- Weather cover for a cable retractor on a charger's side wall. It also shows status light to the front and rear.
- Datum: the wall's face, the retractor's midline and the ground.
- Rope drum: 100 mm diameter, 84 mm over its rims, axis along the wall, 56 mm out at 2030 mm. Its bracket is 104 mm wide.
- The rope leaves downward, 78 mm out, through a guide with a 12.5 mm stem. The bracket carries the guide at 1966 mm; the rope's pull, up to 149 N, must not reach the cover.
- Below the guide, at 1869 mm, hangs a clamp with a 37 mm cable. It comes and goes from below.
- The roof's edge is at 2112 mm and slopes down outward at 10°; the cover continues it.
- Fixings: the wall has two 4.5 mm holes, 45 mm to each side of the midline at 1870 mm, for 4.2 x 13 tapping screws from inside. Two tie plates lie across the roof's edge, 128 mm to each side of the midline. Each takes two M4 screws in the cover, 12 mm to each side of the plate's middle and 10 mm out from the edge.
- Room: 175 mm out, 180 mm rearward, and down to 1812 mm, where a door swings.
- Full sun, rain, snow, -25 to 45 °C.
- Two per charger, 1600 a year.

Sun and 1600 pieces a year point to a moulding in ASA, which needs no paint. The wall is 3 mm.

In plan the hood is a rounded wedge, 360 mm wide and 120 mm out. Its inside clears the drum's rims by about 3 mm. It ends at 1817 mm, 5 mm above the door. An arched niche under the nose leaves the clamp and cable free from below.

Each flank stands at 42° to the wall, so it faces partly forward or rearward. Five slanted openings in each, 20 mm high, let the light out through a lens behind them.

The mould opens square to the wall. Niche, light openings and the two screw bosses all lie in that direction and need no slides. The rope's hole and the four in the top run across it, so they are drilled in a jig.

The rope's hole is 15 mm, which leaves 1.25 mm round the guide's stem. A hole of 13 mm would leave 0.25 mm. That is too little: the hole lies 78 mm out, and from 20 to -25 °C the ASA draws it in by 78 x 45 x (95 - 12) x 10^-6 = 0.29 mm against the steel bracket, so the cover would bear on the stem and take part of the rope's pull. With 1.25 mm all round, the rope pulls on the bracket alone, and the guide's 18 mm head still covers the hole from below.

The model, in build123d:

```python
"""Hood."""

from math import cos, radians, sin, tan
from build123d import *

X = Vector(1, 0, 0)
Y = Vector(0, 1, 0)
BOTH = (-1, 1)  # left, right
CLEAR = {3: 3.4, 4: 4.5, 5: 5.5, 6: 6.6, 8: 9, 10: 11, 12: 13.5}  # clearance holes
HALF = 400
HEIGHT = 2135
CREST = 270
ROOF_ANGLE = 10
EAVE = HEIGHT - (HALF - CREST) * tan(radians(ROOF_ANGLE))
SEAM_X = 360  # width of the hood
SIDE_X = SEAM_X / 2  # half that width; the hood's middle is x = 0
HOOD_LOW, HOOD_FLANK, HOOD_R, HOOD_EDGE, HOOD_WALL = 1817, 42, 122, 4, 3
HOOD_CHIN = [(0, HOOD_LOW), (55, 1897), (122, 1969)]
STRIPE_IN, STRIPE_OUT, STRIPE_TOP, STRIPE_DROP, STRIPE_H, STRIPE_PITCH, STRIPES = 96, 150, 2079, 56, 20, 30.5, 5
HOOD_GATE = (12, 2.2)
TIE_X = 128
TIE_HOLES = (12, 10)
HOOD_SCREWS = [(s * 45, 1870) for s in BOTH]
TONGUE_Z = 1966
ROPE_Y = 78
GUIDE_Z = 1949
GUIDE_HOLE = 15  # clear of the guide's stem of 12.5, also when frost draws the hood in by 0.29
GUIDE_SEAT = TONGUE_Z - GUIDE_Z


def plan(z=0):
    """Sketch plane (x, y), facing up."""
    return Plane.XY.offset(z)


def front(x=0):
    """Sketch plane (y, z), facing +x."""
    return Plane.YZ.offset(x)


def side(y=0):
    """Sketch plane (x, z), facing -y."""
    return Plane.XZ.offset(-y)


def symmetric(points, axis=0):
    """Half an outline, followed by its mirror image in that coordinate."""
    return points + [tuple(-v if k == axis else v for k, v in enumerate(p)) for p in reversed(points) if p[axis]]


def outline(on, points):
    """A face through corners (u, v) or (u, v, radius)."""
    with BuildSketch(on) as sketch:
        Polygon(*[p[:2] for p in points], align=None)
        for u, v, radius in (p for p in points if len(p) > 2):
            fillet(sketch.vertices().sort_by_distance((u, v, 0))[0], radius)
    return sketch.sketch


def oblong(on, w, h, r=0, at=((0, 0),)):
    with BuildSketch(on) as sketch:
        with Locations(*at):
            if 2 * r == w == h:
                Circle(w / 2)
            elif 2 * r >= min(w, h):
                SlotOverall(max(w, h), min(w, h), rotation=90 * (h > w))
            elif r:
                RectangleRounded(w, h, r)
            else:
                Rectangle(w, h)
    return sketch.sketch


def circles(on, d, at=((0, 0),)):
    with BuildSketch(on) as sketch:
        with Locations(*at):
            Circle(d / 2)
    return sketch.sketch


def prism(on, points, length, mode=Mode.ADD):
    extrude(outline(on, points), length, dir=on.z_dir, mode=mode)


def slab(on, w, h, t, r=0, at=((0, 0),)):
    extrude(oblong(on, w, h, r, at), t)


def holes(on, d, depth, at=((0, 0),)):
    extrude(circles(on, d, at), depth, mode=Mode.SUBTRACT)


ROOF_UP = Vector(0, sin(radians(ROOF_ANGLE)), cos(radians(ROOF_ANGLE)))


def tie_holes(way):
    """Screws of the tie plates in the roof (-1) or in the hood (1)."""
    return [(a * TIE_X + b * TIE_HOLES[0], way * TIE_HOLES[1]) for a in BOTH for b in BOTH]


HOOD_TOP = Plane((0, 0, EAVE), X, ROOF_UP)
FLANK_COS, FLANK_SIN = cos(radians(HOOD_FLANK)), sin(radians(HOOD_FLANK))


def hood_niche(wall):
    """The arched recess under the hood's nose, grown by wall."""
    def arch(y, grow):
        return outline(side(y), symmetric([(176 + 1.3 * grow, 1805), (95 + 0.7 * grow, 1903 + 0.7 * grow, 400 + grow), (0, 1983 + 1.3 * grow, 88 + grow)]))

    with BuildPart() as part:
        loft([arch(-5, wall - 3), arch(130, wall + 0.5)], ruled=True)
        prism(front(-200), [(6 - wall, 1790), (140, 1790), (140, 1975), (70 - 1.1 * wall, 1975), (10 - wall, 1860, 150 + wall)], 400, Mode.INTERSECT)
        back = [edge for face in part.faces() if face.normal_at().Y < -0.5 for edge in face.edges()]
        fillet([edge for edge in back if edge.geom_type != GeomType.LINE], 1.5 + wall)
    return part.part


def hood_form(wall):
    """A rounded wedge in plan; its top continues the roof, and its chin sweeps back to the wall."""
    half = SIDE_X - wall / FLANK_SIN
    chin = Edge.make_three_point_arc(*[(0, y, z) for y, z in HOOD_CHIN])
    with BuildPart() as part:
        prism(plan(HOOD_LOW - 1), [(-half, 0), (half, 0), (0, half * FLANK_SIN / FLANK_COS, HOOD_R - wall)], HEIGHT - HOOD_LOW)
        split(bisect_by=HOOD_TOP.offset(-wall), keep=Keep.BOTTOM)
        holes(front(-200), 2 * (chin.radius + wall), 400, [(chin.arc_center.Y, chin.arc_center.Z)])
        fillet([edge for edge in part.edges().filter_by(Axis.Z, reverse=True) if edge.center().Y > 1], HOOD_EDGE - wall)
        add(hood_niche(wall), mode=Mode.SUBTRACT)
    return part.part


def hood_room():
    with BuildPart() as bosses:
        extrude(circles(side(), 7.6, HOOD_SCREWS), 40, dir=Y, taper=-0.6)
        extrude(circles(side(), 3.5, HOOD_SCREWS), 40, dir=Y, taper=0.6, mode=Mode.SUBTRACT)
    with BuildPart() as part:
        add(hood_form(HOOD_WALL))
        chin = part.faces().filter_by(GeomType.CYLINDER).sort_by(SortBy.RADIUS)[-1]
        fillet(chin.inner_wires()[0].edges(), HOOD_WALL / 2)  # behind the niche's rim
        add(bosses.part, mode=Mode.SUBTRACT)
    return part.part


def hood_moulding():
    with BuildPart() as part:
        add(hood_form(0))
        slab(plan(EAVE), *HOOD_GATE, -1, at=[(0, HOOD_GATE[1] / 2)])  # a level land, on which the gate is trimmed
        add(hood_room(), mode=Mode.SUBTRACT)
        for s in BOTH:
            for top in (STRIPE_TOP - k * STRIPE_PITCH for k in range(STRIPES)):
                stripe = [(s * STRIPE_IN, top), (s * STRIPE_IN, top - STRIPE_H), (s * STRIPE_OUT, top - STRIPE_DROP - STRIPE_H), (s * STRIPE_OUT, top - STRIPE_DROP)]
                prism(side(80), [(*p, 1.5) for p in stripe], 65, Mode.SUBTRACT)
    return part.part


with BuildPart() as part:
    add(hood_moulding())
    holes(HOOD_TOP, CLEAR[4], -HOOD_WALL, tie_holes(1))
    holes(plan(GUIDE_Z), GUIDE_HOLE, GUIDE_SEAT, [(0, ROPE_Y)])

result = part.part
```
